- Job: carries a sliding jaw plate and takes the tipping load of a long gripper finger.
- Datum: the roller's axis, which is a fixed hardened pin of 2.97 mm.
- The plate is 3 mm thick, with a hardened slot 6.00 mm wide. The roller runs on either flank, as the load changes direction, and must not touch both at once.
- Sideways it is shut in between a lever and a wall, 3.05 mm apart.
- Load up to 306 N; the plate travels 4.14 mm from end to end, up to 20 cycles a minute, greased.
- The pin is pushed in from the side while the roller lies 0.4 mm off its axis; the pin has a 0.6 mm tapered nose.
- 4,000 a year.

There is 1.5 mm between pin and slot, too little for a needle bearing, and the roller only rocks through about 80°. A plain ring on a greased pin is enough: 306 / (2.97 × 2.3) = 45 MPa in the bore.

The outside is 5.96 mm, 0.04 mm less than the slot, so it rolls on one flank and clears the other. Line contact on the flank reaches about 1,300 MPa, which calls for 100Cr6, hardened and ground all over. Turning, drilling and parting off from bar give the blank.

It is 2.9 mm wide, free between lever and wall. All edges are chamfered 0.3 mm. In the bore this adds to the pin's 0.6 mm nose, so the pin catches a roller up to 0.9 mm off line.

The model, in CadQuery:

```python
"""Guide roller."""

import cadquery as cq

HINGE_HOLE_D = 3
LEG_T = 3
TRACK_W = 6
ROLLER_D, ROLLER_W, ROLLER_EDGE = TRACK_W - 0.04, LEG_T - 0.1, 0.3

roller = (
    cq.Workplane("XY")
    .cylinder(ROLLER_W, ROLLER_D / 2)
    .faces(">Z")
    .workplane()
    .hole(HINGE_HOLE_D)
    .edges("%CIRCLE")
    .chamfer(ROLLER_EDGE)
)

result = roller
```
